Stiffens a thin sheet-steel lid from inside, between its two hinges and one gas spring. x runs from the lid's centreline, y forward from the rear wall's inner face, z down from the top skin's inner face.
- Shell: 1.52 mm steel, with a bend along the top rear edge; side walls at x ±186.
- Hinges, outside the rear wall: M4 screws at x ±91.5 and ±135.5, z 12.
- Gas spring: eye 5 mm thick, 8 mm bore, centred at x -162, y 66.5, z 16.
- Inner liner at z 25.
- The spring's full length stops the lid. A 50 N push on the open lid's front edge, 456 mm from the hinge, pulls the spring with about 770 N, as its lever is then only 30 mm.
- 600 a year.

The 770 N has to reach the hinges without bending the thin shell, so a stiff bar takes it there. One L does that: a long leg behind both hinges and a short one forward to the spring. It is laser-cut from 6.35 mm S235, bent once and welded into the shell.

The bar stands on edge, 24 mm high, which fits above the liner with 1 mm to spare. With the lid open, about 0.58 of the pull acts square to the lid: 445 N x 63 mm = 28 N m at the short leg's root. There the bar is 22 mm high, and the bending stress is about 55 MPa. Past the corner the same 28 N m twists the long leg: about 115 MPa in shear if the welds to the shell take none of it, against some 135 at yield. That is a thin margin, so the stop has to be proved by test.

The thickness also gives full threads, four M4 for the hinges and one M6 for the spring's shoulder screw, so no loose nuts are needed inside a closed lid.

The short leg's outer face lies 3.1 mm from the eye's middle, so the eye turns freely. Along the rear, the top edge is cut down 2 mm to clear the shell's bend.

CAD program (OpenSCAD, mm):

```openscad
// Lid frame. Joins the gas spring to both hinges, for the gas spring is the lid's stop.
// Here y runs to the rear and z up: the rear wall's inner face is at y 200.48, the top skin's inner face at z 28.

$fn = 96;
eps = 0.01;

SHEET = 1.52;
HEAVY = 6.35;
RELIEF = 0.5;
SHOULDER = 6.15;
LID_HALF = 188;
LID_REAR = 202;
LINER_T = 3;
CORE_T = 25;
LID_H = LINER_T + CORE_T + SHEET;
HINGE_X = 113.5;
HINGE_L = 65;
HINGE_SCREWS = [for (s = [-1, 1], d = [-22, 22]) s * HINGE_X + d];
LEAF_Z = 16;
STRUT_X = -162;
STRUT_TOP_Y = 134;
STRUT_TOP_Z = 12;
STRUT_SEAT = STRUT_X + SHOULDER / 2;

back = LID_REAR - SHEET;
top = LID_H - SHEET;

function arc(centre, r, from, to, n = $fn / 4) =
    [for (i = [0:n]) let (a = from + (to - from) * i / n) centre + r * [cos(a), sin(a)]];

// The section of the bent sheet: along the back, then forward to the strut
module strip(t, inner_r) {
    outer_r = inner_r + t;
    bend = [STRUT_SEAT + outer_r, back - outer_r];
    end_x = HINGE_X + HINGE_L / 2;
    end_y = STRUT_TOP_Y - 24;
    polygon(concat(
        [[end_x, back]],
        arc(bend, outer_r, 90, 180),
        [[STRUT_SEAT, end_y], [STRUT_SEAT + t, end_y]],
        arc(bend, inner_r, 180, 90),
        [[end_x, back - t]]
    ));
}

module drill(d, depth) {
    translate([0, 0, -eps])
        cylinder(d = d, h = depth + 2 * eps);
}

module frame() {
    difference() {
        translate([0, 0, LINER_T + 1])
            linear_extrude(top - LINER_T - 1)
                strip(HEAVY, 9);

        translate([-LID_HALF, back - 3 * HEAVY, top - SHEET - RELIEF])
            cube([2 * LID_HALF, 3 * HEAVY + eps, SHEET + RELIEF + eps]);

        for (x = HINGE_SCREWS)
            translate([x, back, LEAF_Z])
                rotate([90, 0, 0])
                    drill(4, HEAVY);

        translate([STRUT_SEAT, STRUT_TOP_Y, STRUT_TOP_Z])
            rotate([0, 90, 0])
                drill(6, HEAVY);
    }
}

frame();
```
